A small servo motor's rotor has two rows of ten magnets, and each row needs an iron core to sit on and to carry its flux. The second row must be turned 3 degrees from the first to cancel cogging. We want a single part number for both, 200,000 pieces a year.

The shaft seat is 9.98 mm across and 33 mm long for the pair. A 3 mm wide key, 28 mm long, lies half in each core and carries the torque; its top stands 6.19 mm from the axis. The cores are bonded to the shaft. The magnets are 16.3 mm long, 5.1 mm wide at their widest and 2.2 mm thick in the middle, curved inside to a radius of 7.77 mm, and are bonded on. Their sides taper toward the axis, at 36 degrees to each other, so the inner face is only 4.2 mm wide. They need something to set their spacing while the adhesive cures. Peak torque is 0.96 N m for the whole rotor, and top speed 5,000 r/min.

The magnets' field stands still relative to the core, so solid iron will do and laminations aren't needed. The shape is the same along its length, which suits pressing and sintering; the bore is reamed afterwards.

The core is 16.5 mm long, 15.5 mm across and bored 10 mm. Ten ribs, 0.5 mm wide and 0.4 mm high, space the magnets. They are low enough to stay well below the magnets' tops.

The pattern of ribs is turned 1.5 degrees from the keyway. Turn the second core end for end on the same key and its ribs lie 1.5 degrees the other way, which gives the 3 degrees from one tool. The keyway's 0.1 mm of play lets each core turn about 0.46 degrees either way on the key, so the 3 degrees could come out anywhere from 2.1 to 3.9. Both cores must therefore be held turned the same way against the key while the adhesive on the shaft cures.

The keyway is 3.1 mm wide and reaches 6.4 mm from the axis, 0.2 mm above the key, leaving about 1.2 mm of iron outside its corners. Both ends of the bore have a 0.3 mm chamfer to lead it onto the shaft.

The model, in FreeCAD:

```python
"""Rotor core."""

import math

import FreeCAD as App
import Part
from FreeCAD import Vector

LEAD_IN = 0.3
LAMINATIONS = 66
LAMINATION_T = 0.5
STACK_L = LAMINATIONS * LAMINATION_T
POLES, SKEW = 10, 3
CORE_D = 15.5
CORE_BORE = 10
CORE_L = STACK_L / 2
CORE_KEYWAY_DEPTH = 1.4
CORE_KEY_PLAY = 0.1
CORE_RIB_W, CORE_RIB_H = 0.5, 0.4
KEYWAY_W = 3


def rotor_core_outline():
    """The middle between two ribs lies SKEW / 2 off the keyway, so that the second core, turned over, gives the whole of SKEW."""
    r = CORE_D / 2
    y = CORE_RIB_W / 2
    foot = math.sqrt(r**2 - y**2)
    pitch = 360 / POLES
    edges = []
    for i in range(POLES):
        turn = App.Rotation(Vector(0, 0, 1), SKEW / 2 + i * pitch)
        to_middle = App.Rotation(Vector(0, 0, 1), SKEW / 2 + (i + 0.5) * pitch)
        to_next = App.Rotation(Vector(0, 0, 1), SKEW / 2 + (i + 1) * pitch)
        a = turn.multVec(Vector(foot, -y, 0))
        b = turn.multVec(Vector(r + CORE_RIB_H, -y, 0))
        c = turn.multVec(Vector(r + CORE_RIB_H, y, 0))
        d = turn.multVec(Vector(foot, y, 0))
        middle = to_middle.multVec(Vector(r, 0, 0))
        end = to_next.multVec(Vector(foot, -y, 0))
        edges += [
            Part.LineSegment(a, b).toShape(),
            Part.LineSegment(b, c).toShape(),
            Part.LineSegment(c, d).toShape(),
            Part.Arc(d, middle, end).toShape(),
        ]
    return Part.Face(Part.Wire(edges))


def core_keyway():
    width = KEYWAY_W + CORE_KEY_PLAY
    height = CORE_BORE / 2 + CORE_KEYWAY_DEPTH
    keyway = Part.makeBox(width, height, CORE_L, Vector(-width / 2, -height, 0))
    return keyway.makeFillet(0.25, [e for e in keyway.Edges if e.BoundBox.ZLength > CORE_L / 2])


core = rotor_core_outline().extrude(Vector(0, 0, CORE_L))
core = core.cut(Part.makeCylinder(CORE_BORE / 2, CORE_L))
bore_edges = [e for e in core.Edges if isinstance(e.Curve, Part.Circle) and abs(e.Curve.Radius - CORE_BORE / 2) < 1e-6]
core = core.makeChamfer(LEAD_IN, bore_edges)
core = core.cut(core_keyway())

result = core
Part.show(result)
```
